The lid closes a slide-in battery pack and is also its stop, latch and handle. 60 a year, for indoor use.

Datum: the middle of the case's open rear face; x to the left, y down, z rearward.

- Case: 91 x 39 mm outside with 5 mm corners, 87 x 35 mm inside. Two posts with holes for 2.9 mm tapping screws at x = ±26.
- A foam pad, 80 x 27 mm, lies between cells and lid and presses on the lid with about 80 N.
- The bay has a tab each side, 22 mm high, centred at y = 1, rear face at z = -15. They span x = 49 to 71 and x = -49 to -57. The left one has an M3 nut at x = 63.
- The pack must stop on both tabs and be held there by a captive thumb screw, head 14 x 10 mm.
- Nothing may stand behind z = 8, where the chassis takes knocks.
- The pack is drawn out by hand and pushed home with up to 100 N.

Stop, latch and grip all have to lie beside the case and ahead of its end. From a 3 mm plate, an arm runs forward on each side, 4 mm thick and 0.3 mm off the case, and ends in an ear 7 mm thick. Sintered PA12 makes this in one piece.

The ears meet the tabs at z = -15. The thumb screw's knob then ends at z = 2 and the plate at z = 3, well inside the limit. Fingers pull on the knob and on the other ear. The left ear has a 3.4 mm hole, with a 4 mm seat for a threaded insert that keeps the screw captive.

A spigot, 3 mm deep, centres the lid in the case and leaves a window for the foam pad.

The weak spot is a hard push on the middle. Without help from the case, each arm carries 50 N at 49 mm, and the plate with its spigot sees 50 × 49 / 58 = 42 MPa. That is close to what PA12 bears, so it has to be tested.

CAD program (CadQuery, mm):

```python
"""Battery lid."""

import cadquery as cq

M3_CLEAR = 3.4
TAPPING_CLEAR = 3.2
TYRE_D = 82.5
AXLE_Z = TYRE_D / 2
BLOCK_BOTTOM = -13.25
SHEET = 1.5
TRAY_Z = AXLE_Z + BLOCK_BOTTOM
FLOOR_Z = TRAY_Z + SHEET
BAY_TAB_Y = 105
LATCH_X = 63
LATCH_Z = 48
CELL_PITCH = 17.3
CASE_WIDE, CASE_HIGH, CASE_WALL, CASE_Y, CASE_LONG = 91, 39, 2, 32, 88
LID_Y = CASE_Y + CASE_LONG
PACK_Z = FLOOR_Z + CASE_HIGH / 2
CASE_POSTS = [(s * 1.5 * CELL_PITCH, 0) for s in (1, -1)]
LID_THICK = 3
SPIGOT = 3
PACK_PLAY = 0.3
ARM_THICK, EAR_X, EAR_THICK, EAR_HIGH, INSERT_D, INSERT_LONG = 4, 72, 7, 22, 4, 3  # the ears are set forward, so that the knob lies sunk beside the case; it and the other ear draw the pack
EAR_Y = BAY_TAB_Y + EAR_THICK
CELL_PAD = (80, 27)


def case_room(play=0):
    return (
        cq.Sketch()
        .rect(CASE_WIDE - 2 * (CASE_WALL + play), CASE_HIGH - 2 * (CASE_WALL + play))
        .vertices()
        .fillet(3)
        .reset()
    )


inner, front, seat = CASE_WIDE / 2 + PACK_PLAY, BAY_TAB_Y - LID_Y, EAR_Y - LID_Y
outer, level = inner + ARM_THICK, PACK_Z - LATCH_Z

lid = (
    cq.Workplane("XY")
    .box(CASE_WIDE, CASE_HIGH, LID_THICK, centered=(True, True, False))
    .edges("|Z")
    .fillet(5)
)

# an arm runs forward on each side of the case, and ends in an ear
ears = (
    cq.Workplane("XZ", origin=(0, level + EAR_HIGH / 2, 0))
    .polyline([(0, 0), (inner, 0), (inner, front), (EAR_X, front), (EAR_X, seat), (outer, seat), (outer, LID_THICK), (0, LID_THICK)])
    .close()
    .extrude(EAR_HIGH)
    .edges("|Y")
    .filter(lambda e: e.Center().x > inner + 1)
    .fillet(2)
    .mirror("YZ", union=True)
)

lid = (
    lid.union(ears)
    .copyWorkplane(cq.Workplane("XY", origin=(0, 0, LID_THICK)))
    .pushPoints(CASE_POSTS)
    .hole(TAPPING_CLEAR, LID_THICK)
    # the thumb screw's thread draws back into the ear, and the insert keeps it captive
    .copyWorkplane(cq.Workplane("XY", origin=(0, 0, seat)))
    .pushPoints([(LATCH_X, level)])
    .cboreHole(M3_CLEAR, INSERT_D, INSERT_LONG, EAR_THICK)
)

# spigot
spigot = (
    cq.Workplane("XY")
    .placeSketch(case_room(PACK_PLAY).rect(CELL_PAD[0] + 1.5, CELL_PAD[1] + 1.5, mode="s"))
    .extrude(-SPIGOT)
)

result = lid.union(spigot)
```
